Part of a tilting arm that carries a welding table on its free end.

- The arm is a welded steel box: side walls 248 mm apart inside, deck and floor 172 mm apart. Side walls and floor are 6 mm thick, the deck 20 mm.
- This part stands across the box, 220 mm from its root, and keeps the section from leaning over.
- The table carries 250 kg, centred up to 100 mm off its axis and 386 mm above the middle of the box. As the arm tilts, this twists the box with up to 980 N m.
- A bundle of servo wires 8 mm thick and welding leads in a 26 mm clip run along the inside, near mid-height, and are threaded after welding.
- One for each arm, 60 a year.

A box with thin walls twists mostly by its corners folding, and a web across it stops that. It has to touch all four walls, so its outline is theirs: 248 x 172 mm. The side wall that goes on last is not welded to it, but bears on its edge. That leaves me the thickness and the way through for the cables.

I use 6 mm S235, the same as the side walls and floor, so the welds there heat both sides alike. The 20 mm deck draws off more heat, so at that seam the arc is aimed mostly at the deck. Laser cutting gives the outline and the window at once.

The window is 160 x 110 mm. The cables would pass through far less, but a hand has to lead them through after the box is closed. What remains is a frame 44 mm wide at the sides and 31 mm above and below, which still holds the corners square. The window's corners have a 30 mm radius, since a frame in shear is stressed most there.

The part in build123d (millimetres):

```python
"""Cradle rib."""

from build123d import *

CENTRE = [(0, 0)]
SEAT_PLATE = 20
SKIN = 6
L_ARM_W = 260
L_ARM_Z = (487, 685)


def oblong(w, h, r=0, at=CENTRE):
    with BuildSketch() as sketch:
        with Locations(*at):
            RectangleRounded(w, h, r) if r else Rectangle(w, h)
    return sketch.sketch


def plate(t, shape, *holes):
    """A flat piece on z = 0."""
    with BuildPart() as piece:
        with BuildSketch():
            add(shape)
            for hole in holes:
                add(hole, mode=Mode.SUBTRACT)
        extrude(amount=t)
    return piece.part


result = plate(SKIN, oblong(L_ARM_W - 2 * SKIN, L_ARM_Z[1] - L_ARM_Z[0] - SEAT_PLATE - SKIN), oblong(160, 110, 30))
```
